- Core of a driven wheel for an indoor robot; two per robot, 6,000 a year.
- Datum: inner side face of the tyre, z outward along the axle, mm.
- Tyre: polyurethane, 76 diameter, 24 wide, moulded directly on this part. It must neither creep sideways nor slip round.
- Shaft: 12 mm, ending at z = 21.5 with an M4 thread. A 16 diameter spacer on it gives a stop at z = 10.
- Key: 4 wide, 10 long with round ends, from z = 10 to 20, standing 1.5 above the shaft.
- Fixed bearing nose: 36 diameter, reaching in to z = 9.
- A 22 diameter cap under the end screw clamps the wheel.
- Torque up to 3 N m both ways; 70 N radial, 200 N in knocks; 630 rpm.

Two things shape this hub: room for the bearing nose, and a grip on the tyre. A pocket 42 mm wide and 10 mm deep clears the nose by 3 mm round and 1 mm in front. The bore behind it is 12 mm long and ends at z = 22, half a millimetre past the shaft, so the cap clamps the hub and not the shaft's end.

A ridge 14 mm wide and 4 mm high holds the tyre sideways. Six 5 mm holes in it fill with polyurethane: 3 N m at 29 mm radius puts only 17 N on each peg.

I turn it from 6061-T6 and broach the keyway. The key's straight flanks press with 500 N over 6 x 1.5 mm, about 56 MPa, which this alloy takes easily. The outer face is dished 2 mm to shelter the cap.

The model, in CadQuery:

```python
"""Wheel hub."""

import math
import cadquery as cq

LEAD_IN = 0.5
TYRE_W = 24
HUB_D, HUB_RIDGE_D, HUB_RIDGE_W = 54, 62, 14
PEG_D, PEG_L, PEG_COUNT = 5, 4, 6  # the tyre flows into holes in the ridge, which carry its torque
HUB_POCKET_D, HUB_POCKET, HUB_DISH_D, HUB_DISH = 42, 10, 48, 2
BEARING_BORE = 12
KEY_W = 4
KEY_HUB = 1.8


def tan(degrees):
    return math.tan(math.radians(degrees))


def hub_rim():
    """The hub's rim as radius and z, with the ridge that holds the tyre sideways."""
    land, rise = (TYRE_W - HUB_RIDGE_W) / 2, (HUB_RIDGE_D - HUB_D) / 2
    return [(HUB_D / 2, 0), (HUB_D / 2, land), (HUB_D / 2 + rise, land), (HUB_D / 2 + rise, TYRE_W - land), (HUB_D / 2, TYRE_W - land), (HUB_D / 2, TYRE_W)]


def tyre_pegs():
    """What fills the holes drilled into the hub's ridge."""
    top, r = HUB_RIDGE_D / 2, PEG_D / 2
    peg = (
        cq.Workplane("XY", origin=(0, 0, TYRE_W / 2))
        .polyline([(top + 1, 0), (top + 1, r), (top - PEG_L, r), (top - PEG_L - r * tan(31), 0)])
        .close()
        .revolve(360, (0, 0, 0), (1, 0, 0))
    )
    return cq.Workplane("XY").polarArray(0, 0, 360, PEG_COUNT).eachpoint(lambda loc: peg.val().moved(loc))


bore, face = BEARING_BORE / 2, TYRE_W - HUB_DISH
hub = (
    cq.Workplane("XZ")
    .polyline([*hub_rim(), (HUB_DISH_D / 2, TYRE_W), (HUB_DISH_D / 2 - HUB_DISH, face), (bore, face), (bore, HUB_POCKET + LEAD_IN),
               (bore + LEAD_IN, HUB_POCKET), (HUB_POCKET_D / 2, HUB_POCKET), (HUB_POCKET_D / 2, 0)])
    .close()
    .revolve(360, (0, 0, 0), (0, 1, 0))
    .cut(cq.Workplane("XY").box(bore + KEY_HUB, KEY_W, TYRE_W, centered=(False, True, False)))
    .cut(tyre_pegs())
)

result = hub
```
